- The fixed core on which an inspection camera's head rotates, and its plug to the carrier. Stations in mm run rearward from the camera's pan axis, along the axis of rotation.
- Outside, front to rear: M20 x 1 ring nut at 65 to 68.5; gear and collar, bores 20.05, at 69.5 to 76; ball bearings 20 x 32 x 7 at 76 to 83 and 90 to 97; PTFE seal for a 23 shaft at 98.3 to 101.3. All go on from the front.
- Inside: slip ring 12.5 x 20 at 77 to 97; contact insert of 14 diameter from 105.5 to about 116; a lead joins them.
- Carrier socket: face at 109, bore 20, key hole 3.1 wide and 5.5 deep at 13.5 radius. A union nut with a 23.5 bore pulls from 106.
- Loads: 250 N sideways at 37 ahead of the datum; 0.5 N m of twist.
- Sewage behind the seal. 100 a year.

The seal runs directly on this part and its rear end is wet, so it is stainless 303, turned from bar.

Everything slides on from the front, so diameters grow rearward as far as the flange: 19.95 mm for the thread, 19.99 mm for the bearings, then a shoulder at 97 mm. A 20 degree cone, 1 mm long, leads the PTFE lip up to 23 mm.

The bore is 12.5 mm for the slip ring, a 10 mm throat stops it, and the rear is opened to 14 mm for the contacts. At the shoulder the side load makes 250 x 134 = 33.5 N m; a 20 mm tube with a 12.5 mm bore sees about 50 MPa.

A 33 mm flange, 3 mm thick, takes the union nut. Behind it a 19.95 mm spigot, 7 mm long, carries an O-ring groove. A hole for a 3 mm pin in the flange resists the twist, only 0.5 / 0.0135 = 37 N.

The model, in CadQuery:

```python
"""Camera spindle."""

import math
import cadquery as cq

SEAT = 0.02
SLIP = 0.05
SLIDE = 0.01
COUPLING_L = 9
INSERT_D = 20
KEY_PIN = (3, 8)
KEY_R = 13.5
COUPLING_FLANGE = 33
SPIGOT_L, SPIGOT_SEAL, SPIGOT_GROOVE = 7, (17.5, 1.5), (2.5, 4.5)  # O-ring: root and cord; its groove from the shoulder
CAP_DEEP = 11.5
COUPLING_END = 118
END_CAP_FRONT = 76
SEAL_LEAD = 1  # length of the 20 degree cone that leads the PTFE lip onto its land
TURNED_RISE = SEAL_LEAD * math.tan(math.radians(20))
ROLL_GEAR_Y = (65, 69)
ROLL_BEARING, ROLL_BEARING_YS = (20, 32, 7), (END_CAP_FRONT, 90)
ROLL_SHOULDER = ROLL_BEARING_YS[1] + ROLL_BEARING[2]
SPINDLE_SEAL = (23, 28, 3)
NUT_END, SOCKET_FACE = COUPLING_END - 0.5, COUPLING_END - COUPLING_L
FLANGE_Y, PLUG_D, PLUG_Y, SPINDLE_THROAT = NUT_END - CAP_DEEP, 14, 105.5, 10
ROLL_NUT = (20, 27, 3.5)
ROLL_GEAR_WEB = (69.5, 72)
SLIP_RING_D = 12.5
SLIP_RING_L = 20
SLIP_RING_Y = 77

journal, land, flange, crest = (ROLL_BEARING[0] - SLIDE) / 2, SPINDLE_SEAL[0] / 2, COUPLING_FLANGE / 2, (ROLL_NUT[0] - SLIP) / 2  # the bearings pass over the nut's thread
stop = SLIP_RING_Y + SLIP_RING_L
bottom, top = ROLL_GEAR_Y[0], SOCKET_FACE + SPIGOT_L
r, root, (front, back) = (INSERT_D - SLIP) / 2, SPIGOT_SEAL[0] / 2, SPIGOT_GROOVE

# Half the section of the turned piece, as (radius, z)
spindle = (
    cq.Workplane("XZ")
    .moveTo(SLIP_RING_D / 2 + 0.3, bottom)
    .lineTo(crest - 0.6, bottom)
    .lineTo(crest, bottom + 0.6)
    .lineTo(crest, ROLL_GEAR_WEB[0])
    .lineTo(journal, ROLL_GEAR_WEB[0] + 0.2)
    .lineTo(journal, ROLL_SHOULDER)
    .lineTo(land - TURNED_RISE, ROLL_SHOULDER)
    .lineTo(land, ROLL_SHOULDER + SEAL_LEAD)
    # flange
    .lineTo(land, FLANGE_Y - 0.4)
    .tangentArcPoint((land + 0.4, FLANGE_Y), relative=False)
    .lineTo(flange - 0.3, FLANGE_Y)
    .lineTo(flange, FLANGE_Y + 0.3)
    .lineTo(flange, SOCKET_FACE - 0.3)
    .lineTo(flange - 0.3, SOCKET_FACE)
    # sealed spigot for a bore of 20, from its shoulder
    .lineTo(r, SOCKET_FACE)
    .lineTo(r, SOCKET_FACE + front)
    .lineTo(root, SOCKET_FACE + front)
    .lineTo(root, SOCKET_FACE + back)
    .lineTo(r, SOCKET_FACE + back)
    .lineTo(r, top - 0.6)
    .lineTo(r - 0.6, top)
    # bore, from the plug down to the slip ring
    .lineTo(PLUG_D / 2 + 0.3, top)
    .lineTo(PLUG_D / 2, top - 0.3)
    .lineTo(PLUG_D / 2, PLUG_Y)
    .lineTo(SPINDLE_THROAT / 2, PLUG_Y)
    .lineTo(SPINDLE_THROAT / 2, stop)
    .lineTo(SLIP_RING_D / 2, stop)
    .lineTo(SLIP_RING_D / 2, bottom + 0.3)
    .close()
    .revolve(360, (0, 0), (0, 1))
)

key_hole = (
    cq.Workplane("XY", origin=(0, -KEY_R, SOCKET_FACE))
    .circle((KEY_PIN[0] - SEAT) / 2)
    .extrude(FLANGE_Y - SOCKET_FACE)
)

result = spindle.cut(key_hole)
```
